The far end of a foosball rod shoots out of the table towards the players opposite, and its bare steel edge has to be covered with something that doesn't hurt and doesn't fly off. The rod is a chromed tube, 12 mm outside and 8 mm inside, with a 1 mm chamfer on its outer edge; with the tube's end as datum, the bearing's face on the table's wall comes as close as 33.5 mm at the end of the stroke, so the cover may reach back 30 mm at most. It is pushed on by the buyer without tools or glue, indoors, and 160,000 are needed a year.

A soft cover that has to hold by its own grip points to TPE, injection-moulded. It holds the tube on two surfaces. Outside, an 11.4 mm bore stretches over 15 mm of the 12 mm tube. Inside, an 8.4 mm plug presses 9 mm into the 8 mm bore and shuts the tube.

The plug has a hole of about 4 mm up its middle. That lets it give as it enters and keeps its wall near 2 mm, close to the 2.8 mm of the skirt. A 0.6 mm chamfer on its tip finds the tube.

The cap is 17 mm across and 18 mm long, so 3 mm of soft material covers the steel edge. The outer end has a 3 mm radius. The outside tapers slightly, so the cap leaves its mould easily.

The model, in CadQuery:

```python
"""Rod cap. Its open mouth is at z = 0 and its closed end up; the tube's end, the brief's datum, sits at z = CAP_SEAT."""

import cadquery as cq

ROD_D = 12
ROD_WALL = 2
CAP_D, CAP_L = 17, 18
CAP_BORE, CAP_SEAT, CAP_PLUG_D, CAP_PLUG_L = ROD_D - 0.6, 15, ROD_D - 2 * ROD_WALL + 0.4, 9  # it grips the tube outside and inside

r = CAP_PLUG_D / 2
cap = (
    cq.Workplane("XZ")
    .polyline([(0, 0), (CAP_D / 2, 0), (CAP_D / 2 - 0.3, CAP_L), (0, CAP_L)])
    .close()
    .revolve(360, (0, 0, 0), (0, 1, 0))
    .edges(">Z")
    .fillet(3)
)
cap = cap.cut(cq.Workplane("XY").circle(CAP_BORE / 2).extrude(CAP_SEAT))

# a hollow plug shuts the tube
plug_z = CAP_SEAT - CAP_PLUG_L
plug = (
    cq.Workplane("XY", origin=(0, 0, plug_z))
    .circle(r)
    .extrude(CAP_PLUG_L)
    .faces("<Z")
    .edges()
    .chamfer(0.6)
)
hollow = (
    cq.Workplane("XZ")
    .polyline([(0, plug_z), (r / 2, plug_z), (r / 2 - 0.2, CAP_SEAT), (0, CAP_SEAT)])
    .close()
    .revolve(360, (0, 0, 0), (0, 1, 0))
)

result = cap.union(plug.cut(hollow))
```
